Brackets on a drone's two legs carry its liquid tank. This piece holds a bracket to a leg, two to each leg.

1. The leg is a round tube of 25 mm. A landing bends it hard fore and aft, so it may not be drilled.
2. The bracket is a 5 mm plate that lies across the front, its back 20 mm from the leg's axis. Its tab is 44 high and has a 4.5 mm hole on the leg's centre line.
3. The bracket must be bolted on from the front alone, once the piece is on the leg.
4. The tank's ear begins 20 mm to one side of the axis. The next piece is 139 mm along the leg.
5. Load: about 90 N along the leg in a hard landing.
6. Crop chemicals and sun. 400 a year.

Without a hole in the leg, the piece has to hold by friction. It is a slit ring, 54 long and 34 across, drawn shut by an M4 bolt behind the leg. The 3 mm slit gives the bolt room to close a bore of 25.3. The grip must outlast the nylon's creep; I expect it to stay well above 90 N, and a test has to show it.

In front a pad 18 wide and 22 high ends 20 from the axis, where the bracket's back lies. Its bolt goes in from the bore. A hexagonal pocket keeps the head from turning, 4 mm of nylon lies under it, and the leg then holds it in. Only the nut is reached from the front.

The ring's radius of 17 clears the tank's ear by 3. Pocket, slit and crossing holes suit powder printing in PA12, which needs no tool for 400 a year.

CAD program (build123d, mm):

```python
"""Leg collar. A bolt draws it shut on the leg (z), which has no hole where a landing bends it. Its pad points to the front (-y), ends at the bracket's back, and carries the bracket on a captive bolt."""

from build123d import *

UP = (Align.CENTER, Align.CENTER, Align.MIN)
X, Y, Z = Vector(1, 0, 0), Vector(0, 1, 0), Vector(0, 0, 1)
SIDES = (1, -1)
CLEAR = {2.5: 2.9, 3: 3.4, 4: 4.5, 5: 5.5, 6: 6.6, 12: 12.3}
SLIP = 0.3
LEAD_IN = 0.5
PRINTED_LEAD = 1
LEG_D = 25
EAR = (60, 40, 150)
LEG_COLLAR = (34, 54)
COLLAR_PAD = 18
CHEEK_TAB = 22  # the pad's height, half that of the bracket's tab
COLLAR_SLIT, COLLAR_LUG, COLLAR_BOLT_Y = 3, 22, 17  # the clamp behind the leg
COLLAR_POCKET, COLLAR_WEB = 7.2, 4  # the hexagon that keeps the bracket's bolt from turning, and the wall under its head


def frame(at, way):
    """A place whose z points along way."""
    return Location(Plane(Vector(at), z_dir=Vector(way)))


def bore(at, way, d, depth):
    with Locations(frame(at, way)):
        Cylinder(d / 2, depth, align=UP, mode=Mode.SUBTRACT)


def cross_bore(at, way, d, length):
    """A hole that reaches equally far to both sides of at."""
    with Locations(frame(at, way)):
        Cylinder(d / 2, length, mode=Mode.SUBTRACT)


def mouth(at, way, d, size=LEAD_IN):
    """The lead-in of a hole of d that runs from at along way."""
    with Locations(frame(at, way)):
        Cone(d / 2 + size, d / 2, size, align=UP, mode=Mode.SUBTRACT)


def printed_seat(way, d, length, at=(0, 0, 0)):
    """A bore for a tube of d through a printed piece, with a lead-in at both ends."""
    cross_bore(at, way, d + SLIP, length)
    for side in SIDES:
        mouth(Vector(at) - way * side * length / 2, way * side, d + SLIP, PRINTED_LEAD)


def bolt_seats(at, way, grip):
    """A cross hole for an M4 bolt through a round sleeve, with a flat for head and nut."""
    cross_bore(at, way, CLEAR[4], grip)
    for side in SIDES:
        bore(Vector(at) + way * side * grip / 2, way * side, 10, 4)


def block(x, y, z, mode=Mode.ADD):
    """A box between the limits x, y and z."""
    with Locations((sum(x) / 2, sum(y) / 2, sum(z) / 2)):
        Box(abs(x[1] - x[0]), abs(y[1] - y[0]), abs(z[1] - z[0]), mode=mode)


face, end = EAR[1] / 2, LEG_COLLAR[1] / 2
with BuildPart() as collar:
    Cylinder(LEG_COLLAR[0] / 2, LEG_COLLAR[1])
    chamfer(collar.edges().filter_by(GeomType.CIRCLE), 2)
    with BuildSketch(), Locations((0, -face)):
        RectangleRounded(COLLAR_PAD, face + COLLAR_LUG, 2, align=(Align.CENTER, Align.MIN))
    extrude(amount=CHEEK_TAB / 2, both=True)
    printed_seat(Z, LEG_D, LEG_COLLAR[1])
    block((-COLLAR_SLIT / 2, COLLAR_SLIT / 2), (0, COLLAR_LUG), (-end, end), Mode.SUBTRACT)
    bolt_seats((0, COLLAR_BOLT_Y, 0), X, COLLAR_PAD)
    bore((0, 0, 0), -Y, CLEAR[4], face)
    with BuildSketch(Plane(frame((0, 0, 0), Y))):
        RegularPolygon(COLLAR_POCKET / 2, 6, major_radius=False)
    extrude(amount=COLLAR_WEB - face, mode=Mode.SUBTRACT)

result = collar.part
```
